- Job: take drive from one pinion of a servo's gear train and pass it to another on which this wheel is pressed.
- Datum: the top of the 3 mm boss on which the carrying pinion stands; heights in mm. The boss rises from a floor at -1.8.
- Carrying pinion: nine teeth, module 0.3, 20°, shifted outward by 0.5 module and thinned by 0.01, turned down to 2.9 diameter from 0.05 to 1.75, with a shoulder above.
- Driving pinion: nine teeth, module 0.3, 20°, shifted outward by 0.5 module, axis 6.6 away, full teeth from -2.8 to 0.2.
- Above 0.25 another gear leaves only 3.9 of radius free.
- Load: 0.08 N m at stall, reversing, with flank pressure about 1260 MPa; about 910 rpm in grease.
- 20,000 a year.

The driving teeth end just above the boss, while the pinion that carries this wheel only begins there. The wheel therefore has to hang down round the boss like a cup.

Its 35 teeth are on a 1 mm rim at the bottom, from -1.55 to -0.55, which clears the floor by 0.25 mm. A 4.8 mm hub rises from the rim, well inside the free radius. The hub is hollowed to 3.5 mm for the boss, 1.7 mm deep, and above that a 1.6 mm long hole takes the pinion's stub teeth. The hole is broached to their shape, 0.01 mm tight, so the teeth carry the torque.

The tooth force is 0.08 / 0.00525 = 15 N, but the flank pressure rules out soft metal. I use 16MnCr5, turned from both ends, broached, hobbed true to that hole, then case-hardened and blackened.

The part in build123d (millimetres):

```python
"""Wheel 2. Its origin lies on the axis in the rim's underside, 1.55 below the brief's datum."""

import functools
from math import acos, cos, pi, radians, sin, tan
from build123d import *

PLAY = 0.05
MESH_2 = (9, 35, 0.5, 0.03)
MESH_3 = (9, 35, 0.5, 0.02)
MODULE = 0.3
PRESSURE_ANGLE, PINION_TIP = 20, 1.4  # pinions are shifted out, and topped so many modules above the pitch circle; wheels are shifted in
STUB_GRIP = 0.01
GEAR_PLAY = 0.03  # of each compound gear on its pin, before the wheel is pressed on


def pinion(mesh):
    return mesh[0], mesh[2], PINION_TIP - mesh[2], mesh[3] / 2


def wheel(mesh):
    return mesh[1], -mesh[2], 1, mesh[3] / 2


def tip_d(teeth):
    count, shift, addendum, _ = teeth
    return MODULE * (count + 2 * shift + 2 * addendum)


def root_d(teeth):
    count, shift, *_ = teeth
    return MODULE * (count + 2 * shift - 2.5)


IDLER_PIN = (1.18, 10)
IDLER_BORE = IDLER_PIN[0] + GEAR_PLAY
IDLER_BOSS_Z = 18.6
GEAR_2 = dict(z=IDLER_BOSS_Z + PLAY, pinion=pinion(MESH_3), length=5.9, bore=IDLER_BORE,
              wheel=wheel(MESH_2), face=1, hub=4.8, recess=(3.5, 1.7), seat=(0.1, 1.6, 2.9))
UP = (Align.CENTER, Align.CENTER, Align.MIN)


@functools.cache
def tooth_outline(teeth, grip=0):
    """Involute spur teeth (number, shift, addendum, thinning), one of them centred on +x."""
    count, shift, _, thinning = teeth
    alpha, pitch_r = radians(PRESSURE_ANGLE), MODULE * count / 2
    base_r, tip_r, root_r = pitch_r * cos(alpha), tip_d(teeth) / 2, root_d(teeth) / 2
    thickness = MODULE * (pi / 2 + 2 * shift * tan(alpha)) - thinning - grip

    def half_angle(r):
        roll = acos(min(base_r / r, 1))
        return thickness / (2 * pitch_r) + tan(alpha) - alpha - tan(roll) + roll

    start_r = base_r if base_r > root_r + 0.1 * MODULE else root_r
    with BuildSketch() as outline:
        with BuildLine():
            for k in range(count):
                def at(r, side):
                    angle = 2 * pi * k / count + side * half_angle(r)
                    return r * cos(angle), r * sin(angle)

                for side in (-1, 1):
                    ThreePointArc(*(at(r, side) for r in (start_r, (start_r + tip_r) / 2, tip_r)))
                    if start_r > root_r:
                        Line(at(root_r, side), at(start_r, side))
                ThreePointArc(at(tip_r, -1), at(tip_r, 0), at(tip_r, 1))
                gap = 2 * pi / count / half_angle(root_r)
                ThreePointArc(at(root_r, 1), at(root_r, gap / 2), at(root_r, gap - 1))
        make_face()
    return outline.sketch


def stub_socket(gear):
    """The wheel's hole: the pinion's stub teeth, less the interference."""
    with BuildSketch() as socket:
        add(tooth_outline(gear["pinion"], STUB_GRIP))
        Circle((gear["seat"][2] - STUB_GRIP) / 2, mode=Mode.INTERSECT)
    return socket.sketch


def wheel_length(gear):
    return gear["recess"][1] + gear["seat"][1]


gear = GEAR_2

with BuildPart() as part:
    extrude(tooth_outline(gear["wheel"]), amount=gear["face"])
    if gear["hub"]:
        Cylinder(gear["hub"] / 2, wheel_length(gear), align=UP)
        Cylinder(gear["recess"][0] / 2, gear["recess"][1], align=UP, mode=Mode.SUBTRACT)
    extrude(stub_socket(gear), amount=wheel_length(gear), mode=Mode.SUBTRACT)

result = part.part
```
